We need the small gear that turns a mower wheel's steering. It sits on a gear motor's 6 mm D shaft, 5.5 mm across the flat. Heights are from the gearbox face: a 12 mm boss ends at 6, the flat runs from 9 to the shaft's end at 21, and a circuit board lies at 15.2. The mating gear has 49 teeth, module 0.8, 20 degrees, thinned by 0.08 mm; its teeth stand from 7 to 13, and its axis is 28 mm away. Total backlash should be 0.16 mm. The motor gives 0.7 N m, but a knock on the wheel can drive 3 N m back through the teeth. The space is closed and greased, at up to 60 °C. Quantity: 30,000 a year.

The centre distance fixes the teeth: 2 × 28 / 0.8 − 49 = 21. They are thinned by 0.08 mm, which makes up the backlash.

The teeth must start below 7 mm, but the flat starts only at 9. So the lower end has a 9 mm recess, 2.5 mm deep, that passes the round part of the shaft. Its floor stands on the end of the flat and sets the height without a shoulder or screw. The gear is 7.5 mm wide and runs from 6.5 to 14, past both ends of the mating teeth and clear of boss and board.

A knock of 3 N m puts 3 / 0.0084 = 357 N on a tooth, about 225 MPa at its root over the 6 mm of contact. That calls for steel. Pressing and sintering forms teeth, D bore and recess in one stroke at this volume. The bore has 0.03 mm of play all round for retaining compound.

The model, in build123d:

```python
"""Pinion. The floor of its recess stands on the end of the shaft's flat.

Its lower end lies at z = 0, which is 6.5 mm above the gearbox face.
SEAM_Z (the gearbox face) and PINION_Z (the pinion's lower end) are counted from a plane 65 mm below that face.
"""

import math
from build123d import *

SEAM_Z = 65
MODULE, PRESSURE_ANGLE = 0.8, 20
PINION_TEETH = 21
MOTOR_SHAFT, MOTOR_SHAFT_L, MOTOR_FLAT, MOTOR_FLAT_L = 6, 21, 5.5, 12
STEER_BACKLASH = 0.16
PINION_Z, PINION_W, PINION_RECESS_D = 71.5, 7.5, 9


def polar(radius, degrees):
    return radius * math.cos(math.radians(degrees)), radius * math.sin(math.radians(degrees))


def discs(diameter, z, spots=((0, 0),)):
    with BuildSketch(Plane.XY.offset(z)) as outline:
        with Locations(*spots):
            Circle(diameter / 2)
    return outline.sketch


def gear_outline(teeth, z=0, backlash=0.08, addendum=1, dedendum=1.25):
    """Involute spur teeth, with one tooth on +x."""
    pitch = MODULE * teeth / 2
    base, tip, root = pitch * math.cos(math.radians(PRESSURE_ANGLE)), pitch + addendum * MODULE, pitch - dedendum * MODULE
    involute = lambda r: math.sqrt((r / base) ** 2 - 1) - math.acos(base / r)
    half = lambda r: math.degrees((math.pi * MODULE - backlash) / (4 * pitch) + involute(pitch) - involute(max(r, base)))
    low = base if base > root + 0.1 else root
    with BuildSketch(Plane.XY.offset(z)) as outline:
        with BuildLine():
            for k in range(teeth):
                at = 360 * k / teeth
                for side in (-1, 1):
                    ThreePointArc(*[polar(r, at + side * half(r)) for r in (low, (low + tip) / 2, tip)])
                    if low > root:
                        Line(polar(root, at + side * half(root)), polar(low, at + side * half(low)))
                Line(polar(tip, at - half(tip)), polar(tip, at + half(tip)))
                Line(polar(root, at + half(root)), polar(root, at + 360 / teeth - half(root)))
        make_face()
    return outline.sketch


def pinion_bore(z):
    """For the gear motor's 6 mm D shaft, with play for the retaining compound."""
    with BuildSketch(Plane.XY.offset(z)) as outline:
        Circle(MOTOR_SHAFT / 2 + 0.03)
        with Locations((0, MOTOR_FLAT - MOTOR_SHAFT / 2 + 0.03)):
            Rectangle(MOTOR_SHAFT, MOTOR_SHAFT, align=(Align.CENTER, Align.MIN), mode=Mode.SUBTRACT)
    return outline.sketch


PINION_RECESS = SEAM_Z + MOTOR_SHAFT_L - MOTOR_FLAT_L - PINION_Z

with BuildPart() as pinion:
    extrude(gear_outline(PINION_TEETH, 0, STEER_BACKLASH), PINION_W)
    extrude(pinion_bore(0), PINION_W, mode=Mode.SUBTRACT)
    extrude(discs(PINION_RECESS_D, 0), PINION_RECESS, mode=Mode.SUBTRACT)

result = pinion.part
```
